Four brackets, with six bolted joints in all, hold a folding guide to the sides of an overhead frame and must come off for service. Design the flange on the bracket's side of the joint; 240 a year.

From the joint's centre:
- Mating flange: 80 mm wide, 190 mm high and 15 mm thick, with 13.5 mm holes 72 mm above and below the centre.
- M12 x 35 bolts come through it from the frame's side, each with a 2.5 mm lock washer.
- On the other face a stub is welded, 20 mm above the centre. It is either a 60 mm wide, 50 mm high tube or a 50 mm round bar.
- A channel stands 45 mm behind the flange on some brackets, so there is little room for a spanner.
- Load: 1.7 kN up or down, 90 mm out from the joint.

With a channel 45 mm behind it, a loose nut would be awkward to hold, so the flange itself is the nut: two M12 threads tapped right through.

That settles the thickness. After the washer and the 15 mm mating flange, 17.5 mm of bolt is left. A 15 mm flange uses its whole depth for thread, 1.25 times the bolt's diameter, and the tip stands out by only 2.5 mm. The bolts lie well clear of the stub and its weld.

The load gives 1.7 kN x 90 mm = 153 N m. Over the 144 mm between bolts that is 1.1 kN, which S235 threads carry easily.

The blank is laser-cut to the outline of its mate, 80 x 190 mm, with 25 mm corner radii. The holes are drilled in a jig, so that any two flanges match.

CAD program (OpenSCAD, mm):

```openscad
// Bracket flange.

$fn = 96;

SIDES = [-1, 1];
FLANGE = [80, 190, 15];
FLANGE_BOLT = 72;
THREAD = 12;  // M12, tapped through
r = 25;
eps = 0.01;

// A rectangle with round corners.
module rounded(w, h, r) {
    offset(r = r)
        square([w - 2 * r, h - 2 * r], center = true);
}

difference() {
    linear_extrude(FLANGE[2])
        rounded(FLANGE[0], FLANGE[1], r);

    for (s = SIDES)
        translate([0, s * FLANGE_BOLT, -eps])
            cylinder(d = THREAD, h = FLANGE[2] + 2 * eps);
}
```
